A greased chain case on the side of a tracked robot needs its lid. 120 a year.

Measure x along the case from the drive shaft, y across:
- The case is a round-ended trough, 114 wide, its ends centred on x = -2.5 and 235. Rim gasket and a central island both seat the lid.
- M6 threads in the island at (62, 0) and (151, 0).
- Two M8 screws at (96, ±23) clamp lid, case and the frame behind together.
- Shaft ends 31 mm across stand 3.8 mm past the lid's inner face, at x = 235 and x = 0. The second one wanders from +1 to -5 as the chain is tensioned.
- Press-in sealing caps, 42 across and 7 mm deep with a 1.5 mm wall, are available.
- This is the robot's widest place and scrapes along walls, so no screw head may stand out.
- Mud, water and grease.

The lid is flat, so it is laser cut from 6061 sheet to the case's outline. Flush heads mean countersunk screws. The cone of the M8 ones runs from 17.9 to 9 mm, 4.5 mm deep. Sheet of 3 mm could not hold it; 4.76 mm would, with 0.3 mm of land left, but the sealing caps need more.

Both shaft ends reach into the lid's thickness, so it has two 42 mm holes closed by the sealing caps. The one at the drive shaft is centred on x = -2.5. The shaft end then strays 3.5 mm at most and needs 15.5 + 3.5 = 19 mm radius inside a cap that offers 19.5. The caps also give access to the shafts' end screws with the lid on.

The caps set the thickness. In 4.76 mm sheet they would stand 7 - 4.76 = 2.2 mm out of the lid, where a wall can tear them off, and pressed in flush they would leave 4.76 - 1.5 = 3.3 mm for shaft ends that need 3.8. So the lid is of 7.94 mm sheet: with their rims level with its inner face, the caps lie 0.9 mm below the outer one and clear the shaft ends by 7 - 1.5 - 3.8 = 1.7 mm.

The assembly's designer is asked for countersunk screws M8x70 and M6x20 to suit this thickness. An M6x16 would reach only 16 - 7.94 = 8 mm into the island.

The two M6 screws hold the lid on the island while the M8 clamps are loosened. It is powder coated white, except in the two cap holes: these are laser cut 1 mm small, bored to 42 H8 and masked, since a pressed-in cap seals poorly on a laser's edge or on powder.

The model, in build123d:

```python
"""Chain cover."""

from functools import cache
from math import acos, atan2, cos, degrees, dist, radians, sin
from build123d import *

T8 = 7.94  # takes the whole depth of the sealing caps
CLEAR = {3: 3.2, 5: 5.5, 6: 6.6, 8: 9, 10: 11, 12: 13.5}
COUNTERSINK = {6: 13.44, 8: 17.92}  # ISO 10642


def polar(radius, angle, centre=(0, 0)):
    return (centre[0] + radius * cos(radians(angle)), centre[1] + radius * sin(radians(angle)))


def bearing_to(a, b):
    return degrees(atan2(b[1] - a[1], b[0] - a[0]))


CHAIN_PITCH, CHAIN_TEETH, CHAIN_LINKS = 12.7, 21, 58
ARM = (CHAIN_LINKS - CHAIN_TEETH) / 2 * CHAIN_PITCH
CASE_R = 57
CLAMPS = [(96, -23), (96, 23)]
CASE_SCREWS = [(62, 0), (151, 0)]
CASE_NOSE = -2.5
END_CAP = (42, 7, 1.5)


def tangents(circles):
    """Direction of the outward normal of each straight that runs from one circle to the next."""
    return [bearing_to(a, b) - degrees(acos((a[2] - b[2]) / dist(a[:2], b[:2]))) for a, b in zip(circles, circles[1:] + circles[:1])]


def belted(*circles):
    """The face inside a band laid anticlockwise round circles (x, y, radius); a negative radius is a hollow, 0 a corner."""
    normals, edges = tangents(circles), []
    for k, (x, y, r) in enumerate(circles):
        before, after, following = normals[k - 1], normals[k], circles[(k + 1) % len(circles)]
        sweep = (after - before) % 360 if r > 0 else -((before - after) % 360)
        if r:
            edges.append(Edge.make_three_point_arc(*(polar(r, before + sweep * f, (x, y)) for f in (0, 0.5, 1))))
        edges.append(Edge.make_line(polar(r, after, (x, y)), polar(following[2], after, following)))
    return Face(Wire(edges))


def slot(a, b, width):
    return belted((*a, width / 2), (*b, width / 2))


def holes(points, d):
    """Cuts round holes in the sketch in hand."""
    with Locations(*points):
        Circle(d / 2, mode=Mode.SUBTRACT)


def case_outline(inset=0):
    return slot((CASE_NOSE, 0), (ARM, 0), 2 * (CASE_R - inset))


CAP_PLACES = [(CASE_NOSE, 0), (ARM, 0)]


@cache
def make_chain_cover():
    with BuildPart() as cover:
        with BuildSketch():
            add(case_outline())
            holes(CAP_PLACES, END_CAP[0])
        extrude(amount=T8)
        for d, points in ((8, CLAMPS), (6, CASE_SCREWS)):
            with Locations((0, 0, T8)), Locations(*points):
                CounterSinkHole(CLEAR[d] / 2, COUNTERSINK[d] / 2, counter_sink_angle=90)
    return cover.part


result = make_chain_cover()
```
